- **Needed:** 5,000 a year, to tighten two ferrules onto a 6.35 mm gas tube by spanner.
- **Datum:** the threaded end face of the fitting body; outward is positive.
- **Body:** 316, 7/16-20 UNF. Its hexagon starts at −10.2 mm and must never be touched.
- **Front ferrule:** 9.2 mm outside, rear at +3.0; it flares to about 9.75 as it is tightened.
- **Back ferrule:** 9.2 mm flange from +4.2. Its rear face, 75° to the axis, runs from 9.0 mm diameter at +5.1 to 7.3 mm at +5.3. It must be held in line with the tube.
- **Tube:** its stop is at −7.8 mm. Site tables count 15.2 mm from there to this part's outer end.
- **Motion:** 1 1/4 turns past finger tight, 1.59 mm.
- **Load:** up to about 19 kN along the axis (estimate).
- **Temperature:** up to 204 °C.
- **Pressure:** gas at 700 bar, which pushes the tube and ferrules outward against this part.

The insertion table puts the outer end at +7.4 mm. At 12.7 mm long, the mouth sits at −5.3, 4.9 mm from the hexagon and 3.3 mm after tightening.

The drive face copies the ferrule's 75°. Ahead of it a 9.35 mm pocket holds the 9.2 mm flange to 0.075 mm a side. The pocket starts 9.7 mm from the mouth, behind the front ferrule, which flares in the wider 9.9 mm bore. A 30° lead-in joins the two.

The end wall is the critical section. At the 9.0 mm edge of the ferrule's contact it is 2.31 mm thick, so 19 kN shears it with 19,000/(π × 9.0 × 2.31) = 291 MPa. Strain-hardened 316 yields in shear at 297 cold, so the margin is thin. At 204 °C it keeps about 72% of that, 214 MPa, so the wall as drawn holds only 14 kN, and yields slightly until the grip has eased to that. Gas at 700 bar pushes back with at most 3.9 kN, taken over the 8.4 mm mouth of the body's seat, so the nut still holds the tube. Whether the ferrules still seal must be shown by a leak test after a first heating to 204 °C, before the nut is released.

It is turned from 9/16 in hexagon bar, with pocket, drive face and thread in one chucking. A relief behind the thread gives the body's end room to advance. The inside is silver plated, because 316 galls on 316.

The model, in FreeCAD:

```python
"""Tube nut, its mouth at z = 0 and its outer end up. The body's end face, the datum, is at z = 5.3 finger tight."""

import math

import FreeCAD as App
import Part
from FreeCAD import Vector

LENGTH = 44.2  # seal face at the fitting's far end to this nut's outer end, finger tight
TUBE_BORE = 6.5  # takes 1/4 in tube to ASTM A269
TUBE_THREAD = 11.11
TUBE_MINOR = 9.9
EDGE = 0.2
NUT_BEVEL = 65
GLAND_LENGTH = 14.8  # the fitting's far piece, from that seal face to its weld to the body
SPIGOT_LENGTH = 0.5
BODY_LENGTH = 22.5
SEAT_MOUTH, SEAT_ANGLE = 8.4, 20  # cone for the front ferrule
FERRULE_NOSE = 7.3
FRONT_LENGTH = 4.55
CAM_MOUTH, CAM_ANGLE = 7.9, 30  # cone that turns the back ferrule's nose inward
BACK_LENGTH = 2.8
LEAD_IN, LEAD_ANGLE = 7.3, 30  # rear mouth of the back ferrule, which finds the tube when the nut is eased
TUBE_NUT_FLATS, TUBE_NUT_HEX_LENGTH, TUBE_NUT_LENGTH = 14.29, 9.3, 12.7
TUBE_NUT_FACE, TUBE_NUT_MOUTH = 14.1, 11.8
TUBE_NUT_COLLAR, TUBE_NUT_CHAMFER = 13.7, 0.5
TUBE_NUT_THREAD_LENGTH = 6.2
TUBE_NUT_RELIEF, TUBE_NUT_RELIEF_WIDTH = 11.3, 2  # room for the 1 1/4 turn pull-up
POCKET, POCKET_AT = 9.35, 9.7  # keeps the back ferrule in line with the tube hole
DRIVE_ANGLE = 75  # face that drives the back ferrule, to the axis
FACE_DEPTH = 5.3


def taper(large, small, angle=45):
    """Length of a cone between two diameters, at an angle to the axis."""
    return (large - small) / 2 / math.tan(math.radians(angle))


def corners(flats):
    """A hexagon's size across its corners."""
    return flats / math.cos(math.radians(30))


# Places along the fitting, from 5.3 ahead of its seal face, finger tight; the last two are from this nut's mouth
BODY_AT = FACE_DEPTH + GLAND_LENGTH - SPIGOT_LENGTH
BODY_END = BODY_AT + BODY_LENGTH
FRONT_AT = BODY_END - taper(SEAT_MOUTH, FERRULE_NOSE, SEAT_ANGLE)
BACK_AT = FRONT_AT + FRONT_LENGTH - taper(CAM_MOUTH, FERRULE_NOSE, CAM_ANGLE)
TUBE_NUT_AT = FACE_DEPTH + LENGTH - TUBE_NUT_LENGTH
DRIVE_DEPTH = BACK_AT + BACK_LENGTH + taper(LEAD_IN, TUBE_BORE, DRIVE_ANGLE) - TUBE_NUT_AT
POCKET_MOUTH = POCKET_AT - taper(TUBE_MINOR, POCKET, LEAD_ANGLE)


def turned(*points):
    """A solid revolved about z, from (diameter, z) corners."""
    outline = [Vector(d / 2, 0, z) for d, z in points]
    face = Part.Face(Part.makePolygon(outline + outline[:1]))
    return face.revolve(Vector(0, 0, 0), Vector(0, 0, 1), 360)


def hexagon(flats, length, front, rear, bevel):
    """Hexagon bar, its corners bevelled down to a round face at each end."""
    over = corners(flats) + 1
    radius = corners(flats) / 2
    points = [Vector(radius * math.cos(math.radians(a)), radius * math.sin(math.radians(a)), 0)
              for a in range(0, 360, 60)]
    bar = Part.Face(Part.makePolygon(points + points[:1])).extrude(Vector(0, 0, length))
    return bar.common(turned((0, 0), (front, 0), (over, taper(over, front, bevel)),
                             (over, length - taper(over, rear, bevel)), (rear, length), (0, length)))


nut = hexagon(TUBE_NUT_FLATS, TUBE_NUT_HEX_LENGTH, TUBE_NUT_FACE, TUBE_NUT_COLLAR, NUT_BEVEL)
collar = turned((0, TUBE_NUT_HEX_LENGTH), (TUBE_NUT_COLLAR, TUBE_NUT_HEX_LENGTH),
                (TUBE_NUT_COLLAR, TUBE_NUT_LENGTH - TUBE_NUT_CHAMFER),
                (TUBE_NUT_COLLAR - 2 * TUBE_NUT_CHAMFER, TUBE_NUT_LENGTH), (0, TUBE_NUT_LENGTH))

# Ferrule cavity with its pocket and drive face, thread and relief
relief_end = TUBE_NUT_THREAD_LENGTH + TUBE_NUT_RELIEF_WIDTH
cavity = turned((0, 0), (TUBE_NUT_MOUTH, 0), (TUBE_THREAD, taper(TUBE_NUT_MOUTH, TUBE_THREAD)),
                (TUBE_THREAD, TUBE_NUT_THREAD_LENGTH), (TUBE_NUT_RELIEF, TUBE_NUT_THREAD_LENGTH),
                (TUBE_NUT_RELIEF, relief_end), (TUBE_MINOR, relief_end),
                (TUBE_MINOR, POCKET_MOUTH), (POCKET, POCKET_AT),
                (POCKET, DRIVE_DEPTH - taper(POCKET, TUBE_BORE, DRIVE_ANGLE)),
                (TUBE_BORE, DRIVE_DEPTH), (TUBE_BORE, TUBE_NUT_LENGTH - EDGE),
                (TUBE_BORE + 2 * EDGE, TUBE_NUT_LENGTH), (0, TUBE_NUT_LENGTH))

result = nut.fuse(collar).cut(cavity).removeSplitter()
Part.show(result)
```
